The fixed foot of a robot arm, 3,000 a year, meets indoor dust, splashes and up to 260 N m of tipping or twisting. From its underside: four M8 screws on a 148 mm circle at 45° and two 6 mm pins at x ±73.32, y −10 locate it. Above, a joint's flange enters with a 100 mm pilot down to 47.8 mm and a 96 mm O-ring nose down to 43.8 mm, with sixteen radial M4 threads at 51 mm, evenly spaced from 11.25° but the first 4° further on; a rubber ring, 114 mm across, covers their screws from 47 to 55.7 mm; a housing turns above 56 mm, with a 110 mm recess, 1.5 mm deep, in its rim. A supply connector faces −y, 76 mm from the axis and 20 mm up, with a 19.6 mm body and four M3 screws on a 23 mm square. Inside, a coil of wires opens to 85 mm across; a clip needs an M4 thread at (−14, −33, 12.8), an earth terminal at (10, 0, 14).

A wide foot, a round drum and a side boss in one piece suit a casting. The hollow opens upward, from 90 mm at its floor to 94 mm, so a plain steel core draws out and the part can be gravity die cast in A356. That width also clears the opened coil. The foot is 170 mm across and 21 mm thick; 260 N m puts at most 260 / (2 x 0.074) = 1.8 kN on one M8 screw, which is modest. The drum leads up to a neck 109 mm across, 4.5 mm thick round the pilot, with 0.5 mm to the recess that turns round it. The neck's bore, countersunk holes and pin holes are machined after casting. A boss on the −y side is milled flat for the connector, and two small bosses on the 8 mm floor give the M4 threads their depth without piercing the underside.

The part in CadQuery (millimetres):

```python
"""Base."""

import math
import cadquery as cq

SHOULDER_HEIGHT = 121.5
EDGE = 0.3
SEAM_GAP = 0.5  # between a housing and the neck that turns against it
SEAL_NOSE = (2, 4)  # the O-ring rides on a nose, so much inside the flange's pilot and so long, and passes the neck's screw holes untouched
SEAL_LEAD = (0.6, 30)  # lead-in of the nose's bore: on the radius, and its angle
PITCH = {2: 0.4, 2.5: 0.45, 3: 0.5, 4: 0.7, 5: 0.8, 6: 1, 8: 1.25}
SUNK_HEAD = {3: 5.6, 4: 7.5}  # DIN 965


class LARGE:
    mouth, band = -65.5, 9
    neck_r, spigot_r, lap = 54.5, 50, 1.5
    seam_m, seam_n, seam_at = 4, 16, 4
    # the stack of a module, as heights on its axis
    shoulder = mouth - band
    neck_top = mouth - SEAM_GAP + lap  # the neck runs on under the housing's rim, so that its screws stand 1.5 diameters from its end
    stop_z = shoulder + seam_at - seam_m / 2 - 1.2  # where the flange's pilot stops in the neck
    seal_r, flange_z = spigot_r - SEAL_NOSE[0], stop_z - SEAL_NOSE[1]
    throat_r = seal_r - 1  # a neck's cored throat runs straight past the O-ring's bore


SEAM_KEY = 4  # one seam screw stands so many degrees off, so that a module goes on one way only
DRAFT = math.tan(math.radians(1))
FOOT_R, FOOT, BASE_R = 85, 21, 55.5
FOOT_PCR = 74
FOOT_HOLE = 8.5
FOOT_PIN = 6
FOOT_PINS = [(side * 146.64 / 2, -10) for side in (-1, 1)]
SPOT_FACE = (18, 1)
SOCKET_Y = -76
SOCKET_Z = 20
SOCKET_BOSS = (36, 38)
SOCKET_HOLE = 20
SOCKET_SCREWS = 23
SOCKET_ROOT = SOCKET_BOSS[0] + 1.2  # the drafted boss where it leaves the foot
BASE_FLOOR, BASE_ROOM, SOCKET_THREAD = 8, LARGE.throat_r, (3, 5.5)
EARTH_AT = (10, 0, 14)
EARTH_BOSS = 10
EARTH_THREAD = (4, 6)


class CLIP:
    """The P-clip that holds the harness in the base."""

    d, band, screw = 12, 1.2, 14


CLIP_AT = (-CLIP.screw, -33, SOCKET_Z - CLIP.d / 2 - CLIP.band)


def chamfered(points):
    """A line of (r, z) points; a third number breaks that corner by so much."""
    line = []
    for k, point in enumerate(points):
        if len(point) == 2:
            line.append(point)
            continue
        corner = cq.Vector(*point[:2])
        for other in (points[k - 1], points[(k + 1) % len(points)]):
            cut = corner + (cq.Vector(*other[:2]) - corner).normalized() * point[2]
            line.append((cut.x, cut.y))
    return line


def half_section(outside, inside=None):
    """The section of a round piece between two lines that both rise along z."""
    inside = inside or [(0, outside[0][1]), (0, outside[-1][1])]
    return cq.Workplane("XZ").polyline(chamfered([*outside, *inside[::-1]])).close()


def thread_depth(m, engaged):
    return math.ceil(2 * (engaged + 1.6 * PITCH[m])) / 2


def tapped(m, engaged):
    """The room of a blind tapped hole below z = 0, for a screw that goes in so far."""
    core, depth = (m - PITCH[m]) / 2, thread_depth(m, engaged)
    drilled = depth + 2 * PITCH[m]
    return half_section(
        [(core, -drilled), (core, -depth), (m / 2, -depth), (m / 2, 0)],
        [(0, -drilled - 0.6 * core), (0, 0)],
    ).revolve()


def neck_lines(s):
    """Outside and bore of the neck that takes a module's output flange: the O-ring's bore, its lead-in, the stop and the pilot's seat"""
    wide, angle = SEAL_LEAD
    return ([(s.neck_r, s.shoulder), (s.neck_r, s.neck_top)],
            [(s.seal_r, s.flange_z - 0.5), (s.seal_r, s.stop_z - wide / math.tan(math.radians(angle))), (s.seal_r + wide, s.stop_z), (s.spigot_r, s.stop_z),
             (s.spigot_r, s.neck_top - 0.5), (s.spigot_r + 0.5, s.neck_top)])


def neck(s):
    return half_section(neck_lines(s)[0]).revolve()


def neck_room(s):
    """The neck's bore with its countersunk holes."""
    head, shank = SUNK_HEAD[s.seam_m] / 2 + 0.15, s.seam_m / 2 + 0.1
    hole = (
        half_section([(shank, -5), (shank, shank - head), (head + 1, 1)])
        .revolve()
        .rotate((0, 0, 0), (0, 1, 0), 90)
        .translate((s.neck_r, 0, s.shoulder + s.seam_at))
    )
    room = half_section(neck_lines(s)[1]).revolve()
    for k in range(s.seam_n):
        angle = 360 * (k + 0.5) / s.seam_n + SEAM_KEY * (k == 0)
        room = room.union(hole.rotate((0, 0, 0), (0, 0, 1), angle))
    return room


BASE_TOP = SHOULDER_HEIGHT + LARGE.shoulder
SOCKET_PLACE = cq.Workplane("XZ", origin=(0, SOCKET_Y, SOCKET_Z))
SOCKET_HOLES = [(x * SOCKET_SCREWS / 2, y * SOCKET_SCREWS / 2) for x in (-1, 1) for y in (-1, 1)]


def base_body():
    """Foot, drum and the socket's boss."""
    boss = (
        cq.Workplane("XY", origin=(0, SOCKET_Y + 12, FOOT - 1))
        .sketch()
        .rect(SOCKET_ROOT, 32)
        .vertices()
        .fillet(2)
        .finalize()
        .extrude(SOCKET_BOSS[1] - FOOT + 1, taper=2)
    )
    return (
        half_section([(FOOT_R, 0, 0.5), (FOOT_R, FOOT, 1), (BASE_R + 0.8, FOOT, 1), (BASE_R, BASE_TOP)])
        .revolve()
        .union(boss)
    )


def base_room(top):
    return half_section([(BASE_ROOM - 2, BASE_FLOOR, 3), (BASE_ROOM - 2 + 3 * DRAFT * (top - BASE_FLOOR), top)]).revolve()


def floor_boss(at):
    cone = cq.Solid.makeCone(EARTH_BOSS / 2 + 0.6, EARTH_BOSS / 2, at[2] - BASE_FLOOR)
    return cq.Workplane(obj=cone).translate((*at[:2], BASE_FLOOR))


base = (
    base_body()
    .union(neck(LARGE).translate((0, 0, SHOULDER_HEIGHT)))
    .cut(neck_room(LARGE).translate((0, 0, SHOULDER_HEIGHT)))
    .cut(base_room(BASE_TOP))
)
for at in (EARTH_AT, CLIP_AT):
    base = base.union(floor_boss(at)).cut(tapped(*EARTH_THREAD).translate(at))

foot_top = cq.Workplane("XY", origin=(0, 0, FOOT))
base = (
    base.copyWorkplane(foot_top)
    .polarArray(FOOT_PCR, 45, 360, 4)
    .cboreHole(FOOT_HOLE, *SPOT_FACE)
)
base = (
    base.edges("%CIRCLE")
    .filter(lambda e: abs(e.radius() - SPOT_FACE[0] / 2) < 0.01 and abs(e.Center().z - FOOT) < 0.01)
    .chamfer(EDGE)
)
base = (
    base.copyWorkplane(foot_top)
    .pushPoints(FOOT_PINS)
    .cskHole(FOOT_PIN, FOOT_PIN + 2 * EDGE, 90)  # 6 H7
)

# the socket's flat
base = base.cut(SOCKET_PLACE.rect(4 * FOOT_R, 4 * FOOT_R).extrude(FOOT_R))
base = (
    base.faces("<Y")
    .edges()
    .filter(lambda e: math.hypot(e.Center().x, SOCKET_Y) < FOOT_R - 1)
    .chamfer(EDGE)
)
base = base.cut(SOCKET_PLACE.circle(SOCKET_HOLE / 2).extrude(-40))
socket_thread = tapped(*SOCKET_THREAD).rotate((0, 0, 0), (1, 0, 0), 90)
for x, y in SOCKET_HOLES:
    base = base.cut(socket_thread.translate((x, SOCKET_Y, SOCKET_Z + y)))

result = base
```
